Each drive wheel of a 550 kg robot turns on two thin ball bearings on a fixed, hollow spindle. A ring in the hub holds the outer rings apart; the inner rings need the same.

- Bearings 80 x 100 x 10 mm; the inner rings' side faces reach out to 86 mm diameter.
- Spindle seat 80 mm, g6.
- The ring between the outer rings is 8 mm long, has a 95 mm bore and turns with the wheel.
- Side force in a bend: up to 550 N.
- It must slide on by hand, between the two bearings.
- Sealed bearings, dry hall. 800 a year.

Length is what matters here. If the inner rings stood closer together or farther apart than the outer ones, side force or clamping would preload the balls. So this ring is 8 mm long, like its mate in the hub, with both ends faced square.

The bore is 80.1 mm, which slides over the g6 seat by hand. The outside is 85 mm: it stays within the inner rings' 86 mm faces, so it can't rub a seal, and it clears the turning ring by 5 mm all round. That leaves a wall of 2.45 mm and an end face of about 635 mm², so 550 N presses it with less than 1 MPa. Any steel would do; I turn it from S355 tube and zinc it.

The part in OpenSCAD (millimetres):

```openscad
// Spindle spacer. Keeps the inner rings as far apart as the outer ones.

$fn = 240;

HUB_BEARING = [80, 100, 10];
HUB_SPACER = 8;

d = HUB_BEARING[0];
inner = (d + 0.1) / 2;
outer = (d + 5) / 2;
chamfer = 0.3;

module ring() {
    rotate_extrude()
        polygon([
            [inner, 0],
            [outer - chamfer, 0],
            [outer, chamfer],
            [outer, HUB_SPACER],
            [inner, HUB_SPACER]
        ]);
}

ring();
```
